- This part carries a vein needle and its blood, and slides back inside a needle shield, where it must lock for good.
- All positions are distances behind the needle's root, which is the part's front end.
- Needle: steel tube, 0.6 outside, 0.4 bore, glued in from the front; 34 N pull.
- Shield: bore 3.3 mm, with a groove 2.7 wide whose floor is 2.55 from the axis, on the side away from the skin. In the groove a sprung pawl, 2 wide and 1 thick, has its free end at 28.7; unstrained, it reaches to 1.3 from the axis. The groove ends in a wall at 30.4.
- The part moves back 24.7 mm in the shield. There the pawl and the wall must hold it against 30 N either way.
- Finger grip: bonded on from 34 to 38, in a 3.22 mm seat with side flats 2.62 apart.
- Blood should be visible. Ethylene oxide; 5 million a year.

Clear PC is stiff, and shows the blood. Our PC moulding wants about 1 mm of wall, so a channel of 0.9 to 1.15 mm leads to a 3.1 mm stem, with 0.1 mm of play a side in the shield.

After 24.7 mm of travel the pawl's end stands at 4.0 and the wall at 5.7. One spur from 4.5 to 5.7 therefore meets both, with 0.5 mm for the pawl to drop in. It is 2.5 mm wide to key in the groove and 0.9 mm high, so 30 N gives 30 / (2 × 0.9) = 17 MPa. Its front is square, and its rear edge is eased where it lifts the pawl. A shallow hollow at 28.7 lets the pawl rest unstrained in storage.

The needle's seat is 7.5 mm deep and narrows to 0.66 mm to centre the tube, with a glue well at its mouth and a ledge at its floor. The channel widens to the rear so that its long core pin draws out, and the seat's pin steadies that pin's tip. Two flats key the tail.

The model, in FreeCAD:

```python
"""Hub. The needle's root is at X = 0, the part runs back from it along -X, and -Z is the side away from the skin."""

import FreeCAD as App
import Part
from FreeCAD import Vector

LEAD_IN = 0.3
WELL_L, WELL_FLARE, SEAT_PLAY, THROAT_L = 0.8, 0.6, (0.16, 0.06), 0.4  # the needle's seat
NEEDLE_D = 0.6
NEEDLE_SEAT = 7.5
NEEDLE_WALL = 0.1
NOSE_D, NOSE_L = 1.6, 0.8
STEM_D = 3.1
HUB_L, HUB_BORE, STEM_FLATS, HOLLOW_R = 38, (0.9, 1.15), 2.5, 3
SPUR_FRONT, SPUR_L, SPUR_W, SPUR_H, SPUR_R, SPUR_CHAMFER = -4.5, 1.2, 2.5, 0.9, 0.4, 0.2
STROKE, LOCK_PLAY = 24.7, 0.5  # leaves the point 3.7 inside the shield, and room for the lifted pawl, which reaches further back, to drop
SHIELD_REAR = -34
LAND_PLAY = 0.02
PAWL_PRESS = 0.25
PAWL_TIP = SPUR_FRONT + LOCK_PLAY - STROKE


def turned(profile):
    """Revolves a row of (x, diameter) points about X."""
    points = [Vector(profile[0][0], 0, 0), *[Vector(x, d / 2, 0) for x, d in profile], Vector(profile[-1][0], 0, 0)]
    return Part.Face(Part.makePolygon(points, True)).revolve(Vector(0, 0, 0), Vector(1, 0, 0), 360)


def cannula_seat(mouth, floor, d, wall):
    """A glue well, a seat that narrows to centre the cannula's butt, a ledge that stops it, and a throat as wide as its bore."""
    return [(mouth, d + WELL_FLARE), (mouth - WELL_L, d + SEAT_PLAY[0]), (floor, d + SEAT_PLAY[1]),
            (floor, d - 2 * wall), (floor - THROAT_L, d - 2 * wall)]


def hub_bore():
    """The needle's seat and the blood channel."""
    seat = cannula_seat(0, -NEEDLE_SEAT, NEEDLE_D, NEEDLE_WALL)
    return [*seat, (seat[-1][0], HUB_BORE[0]), (-HUB_L, HUB_BORE[1])]


hub = turned([(0, NOSE_D), (-NOSE_L, STEM_D), (-HUB_L + LEAD_IN, STEM_D), (-HUB_L, STEM_D - LEAD_IN)])

# Spur: square in front for the pawl, eased behind, where it lifts the pawl
rear, top = SPUR_FRONT - SPUR_L, -STEM_D / 2 - SPUR_H
spur = Part.makeBox(SPUR_L, SPUR_W, -top, Vector(rear, -SPUR_W / 2, top))
spur = spur.makeFillet(SPUR_R, [e for e in spur.Edges
                                if e.CenterOfMass.z < top + 0.01 and abs(e.CenterOfMass.y) > SPUR_W / 2 - 0.01])
easing = Part.Face(Part.makePolygon([
    Vector(rear, -SPUR_W, top),
    Vector(rear + 2 * SPUR_CHAMFER, -SPUR_W, top),
    Vector(rear, -SPUR_W, top + SPUR_CHAMFER),
], True)).extrude(Vector(0, 2 * SPUR_W, 0))
hub = hub.fuse(spur.cut(easing)).removeSplitter()

# A shallow hollow, in which the pawl rests unstrained until use
hub = hub.cut(Part.makeCylinder(
    HOLLOW_R, STEM_D,
    Vector(PAWL_TIP, -STEM_D / 2, -STEM_D / 2 + PAWL_PRESS + LAND_PLAY - HOLLOW_R), Vector(0, 1, 0)))

# Two flats key the tail in the grip
for side in (1, -1):
    flat = Part.Face(Part.makePolygon([
        Vector(SHIELD_REAR, side * STEM_FLATS / 2, -STEM_D),
        Vector(SHIELD_REAR + 2 * LEAD_IN, side * STEM_D / 2, -STEM_D),
        Vector(-HUB_L, side * STEM_D, -STEM_D),
        Vector(-HUB_L, side * STEM_FLATS / 2, -STEM_D),
    ], True))
    hub = hub.cut(flat.extrude(Vector(0, 0, 2 * STEM_D)))

hub = hub.cut(turned(hub_bore()))

result = hub
Part.show(result)
```
